This part carries a worker's upper arm on the end of a powered lifting arm, which pushes up with 100 N. From the lifting arm's flat face and pivot axis, it turns on a 10 mm spigot in a bush 12 mm across and 4 mm long, between two thrust washers, 28 mm across with a 20 mm bore and 1 mm thick, the first against the face; two grooves in that face, centred above and below the pivot when the lifting arm is level, 3.4 mm wide and 2.5 deep at 8.2 mm radius and 92° long between the centres of their round ends, must limit its tilt to ±35°, and the padded arm band, 58 mm in outside radius, has its axis 66 mm in from the face and 24 mm above the pivot. The load acts 61 mm in from the face, a 38 mm webbing loop on the band must pass through the part and round its lower edge, and a lace hook with a 22 mm claw grips a 6 mm high bar at its upper edge with 50 N; we need 400 a year, proof against sweat.

The arm hangs its weight well inboard of the pivot, so this is a curved bracket in bending. I sinter it in PA12: the hollow shape, pockets and slots need no tool, and nylon stands sweat.

A 2.4 mm shell, 70 mm wide, follows the band from 12° above the pivot side to 130° below it. A 40 × 10 mm slot lets the webbing through. Two 6 mm ribs run down past the slot and are deepest there, 12.5 mm. At the slot's upper end the load lies 29 mm further in, and 100 N × 29 mm on the two ribs gives about 9 MPa. The slot's corners will see more.

At the pivot, a 4 mm web lies between two 28.6 mm pockets that centre the washers. Two curved lugs, 3 mm wide, stand in the grooves and stop the tilt. A window near the top leaves the 6 mm bar for the hook, with a rebate behind it for the claw.

The part in CadQuery (millimetres):

```python
"""Cuff cradle."""

import math
import cadquery as cq


def sin(angle):
    return math.sin(math.radians(angle))


def cos(angle):
    return math.cos(math.radians(angle))


def polar(r, angle):
    return r * cos(angle), r * sin(angle)


PLAY = 0.3
PIVOT_BUSH_D = 12
THRUST_D = 28
THRUST_T = 1
PIVOT_WEB_T = 4
PIVOT_WEB = -THRUST_T - PIVOT_WEB_T, -THRUST_T
LUG_W, LUG_R, LUG_SPAN, LUG_H = 3, 8.2, 12, 2  # two curved lugs in two arcs limit the tilt
CUFF_CENTRE = (0, 24, -66)
CUFF_R = 58
CRADLE_W, CRADLE_T, CRADLE_TOP, CRADLE_END = 70, 2.4, 12, -130
CRADLE_RIBS_W, CRADLE_RIBS = 52, [(-12, 2), (-34, 8), (-62, 12.5), (-94, 8), (CRADLE_END + 4, 2)]  # angle and depth: two ribs run down from the boss, deepest beside the webbing slot, which weakens the cradle there
LOOP_SLOT_ANGLE, LOOP_SLOT, LOOP_ANGLES = -63, (40, 10), (-162, -36)
HOOK_ANGLE = 9
CLAW_W = 22
CLAW_TIP = (-2.1, 1.1)
WEB = 1.5
WIDE = 38
LAP = WEB + 0.05


def bore(d, z0, z1):
    return cq.Workplane(origin=(0, 0, z0)).circle(d / 2).extrude(z1 - z0)


def oblong(width, height, radius, z0, z1, y=0):
    return (
        cq.Workplane(origin=(0, y, z0))
        .rect(width, height)
        .extrude(z1 - z0)
        .edges("|Z")
        .fillet(radius)
    )


def pivot_lug(reach, width, z0, z1):
    inner, outer = LUG_R - width / 2, LUG_R + width / 2
    start, end = 90 - reach, 90 + reach
    return (
        cq.Workplane(origin=(0, 0, z0))
        .moveTo(*polar(outer, start))
        .threePointArc((0, outer), polar(outer, end))
        .tangentArcPoint(polar(inner, end), relative=False)
        .threePointArc((0, inner), polar(inner, start))
        .tangentArcPoint(polar(outer, start), relative=False)
        .close()
        .extrude(z1 - z0)
    )


CUFF_AXIS = cq.Plane(CUFF_CENTRE, (0, 0, 1), (-1, 0, 0))  # angles run from outboard over the top


def on_cuff(angle, radius=CUFF_R):
    return cq.Location(CUFF_CENTRE, (1, 0, 0), -angle) * cq.Location((0, 0, radius))


def cuff_sector(start, end, thickness, width):
    """From the cuff's axis to so far outside its band."""
    r = CUFF_R + thickness
    return (
        cq.Workplane(CUFF_AXIS)
        .lineTo(*polar(r, start))
        .threePointArc(polar(r, (start + end) / 2), polar(r, end))
        .close()
        .extrude(width / 2, both=True)
    )


brim = CUFF_CENTRE[1] + CUFF_R * sin(CRADLE_TOP)
back = [polar(CUFF_R + depth, angle) for angle, depth in CRADLE_RIBS]
rib_gap = oblong(LOOP_SLOT[0], 2 * CUFF_R, 3, -CUFF_R, CUFF_R, y=LOOP_SLOT[1] / 2 - CUFF_R)
ribs = (
    cq.Workplane(CUFF_AXIS)
    .lineTo(*back[0])
    .spline(back[1:], includeCurrent=True)
    .close()
    .extrude(CRADLE_RIBS_W / 2, both=True)
    .cut(cq.Workplane(obj=rib_gap.val().moved(on_cuff(LOOP_SLOT_ANGLE))))
)

claw_window = (
    cq.Workplane(origin=(0, 0, -30))
    .polyline([(17, 17), (21, 19), (15, 30), (-15, 30), (-21, 19), (-17, 17)])
    .close()
    .extrude(30)
    .edges("|Z and >Y")
    .fillet(3)
    .edges("|Z")
    .edges(cq.selectors.BoxSelector((-22, 16, -31), (22, 20, 1)))
    .fillet(2)
)
loop_slot = oblong(*LOOP_SLOT, 3, -10, 10)
claw_y = -4, CLAW_TIP[0] + 2 * PLAY
claw_z = -1, CLAW_TIP[1] + 0.1
claw_seat = cq.Workplane(origin=(0, sum(claw_y) / 2, sum(claw_z) / 2)).box(
    CLAW_W + 1, claw_y[1] - claw_y[0], claw_z[1] - claw_z[0]
)
lug = pivot_lug(LUG_SPAN, LUG_W, PIVOT_WEB[1], LUG_H)

cradle = (
    cuff_sector(CRADLE_END, CRADLE_TOP, CRADLE_T, CRADLE_W)
    .intersect(oblong(CRADLE_W, 160, 17, -200, 0, y=brim - 80))
    .union(ribs)
    .cut(claw_window)
    .cut(cq.Workplane(obj=loop_slot.val().moved(on_cuff(LOOP_SLOT_ANGLE))))
    .union(oblong(34, 44, 9, -34, -0.4, y=-5))
    .faces(">Z")
    .edges()
    .fillet(1.2)
    .cut(cq.Workplane(CUFF_AXIS).circle(CUFF_R).extrude(CRADLE_W / 2, both=True))
    .cut(cuff_sector(LOOP_SLOT_ANGLE, LOOP_ANGLES[1] + 2, LAP, WIDE + 1))  # for the loop's sewn end
    .cut(cq.Workplane(obj=claw_seat.val().moved(on_cuff(HOOK_ANGLE))))
    .cut(oblong(24, 7.5, 3, -40, -3, y=-20.3))
    .cut(bore(THRUST_D + 2 * PLAY, PIVOT_WEB[1], 0))
    .cut(bore(THRUST_D + 2 * PLAY, -30, PIVOT_WEB[0]))
    .union(lug)
    .union(lug.mirror("XZ"))
    .cut(bore(PIVOT_BUSH_D + 0.1, *PIVOT_WEB))
)

result = cradle
```
